- Two of these lie between a drone's batteries and the plywood tray under them, and keep the batteries from sliding and rattling.
- Batteries: 4 kg together, on a flat base 188 mm long and 96 wide.
- A lifting strap, 20 mm wide and 1.2 thick, passes across under the base and must stay free. From its middle, the base reaches 99 mm forward and 89 mm aft.
- Straps that hold the batteries to the tray rise 48 mm left and right of the centreline.
- The tray has two openings on the centreline, 40 mm long and 36 wide, centred 60 mm ahead of the lifting strap's middle and 56 mm behind it.
- Four countersunk M3 screws, heads 6.7 mm across and flush with the tray, lie 80 mm ahead of and behind the lifting strap's middle, 30 mm to each side. They must be reachable with the pads in place.
- Load: about 350 N downward in a 9 g landing.
- 120 a year, one shape for front and back.

Grip and a little give are wanted over a large area, so this is sheet foam, cut by laser and taped to the tray. Each pad measures 75 × 88 mm. Less the notches and the tray's openings, two of them spread 350 N to about 34 kPa.

The foam is 3 mm thick, more than the 1.2 mm strap, so the battery rests on the pads and the strap still pulls through. Each pad starts 12 mm from the strap's middle, which leaves a 24 mm lane for a 20 mm strap. It ends at 87 mm, inside the shorter end of the battery base. At 88 mm wide it stays 4 mm inside the holding straps on each side.

The screws lie under the outer end. Two notches, 8 mm wide, run in from that edge and end round the screw heads, so a driver reaches them without peeling the pad. The screws are symmetrical about the strap, so the same pad, turned half round, serves both ends.

The part in build123d (millimetres):

```python
"""Battery pad. Keeps the pack from sliding. Two of the tray's screws are reached through it, by notches in its outer end."""

from build123d import *

BATTERY_SCREWS = [(x, y) for x in (135, 295) for y in (-30, 30)]
STRAP_WIDTH = 20
HANDLE_X = 215
BATTERY_PAD = (75, 88)
FOAM = 3

with BuildPart() as pad:
    with BuildSketch():
        with Locations((STRAP_WIDTH / 2 + 2, 0)):
            RectangleRounded(*BATTERY_PAD, 6, align=(Align.MIN, Align.CENTER))
        with Locations(*[(x - HANDLE_X + 6, y) for x, y in BATTERY_SCREWS[2:]]):
            SlotCenterToCenter(12, 8, mode=Mode.SUBTRACT)
    extrude(amount=FOAM)

result = pad.part
```
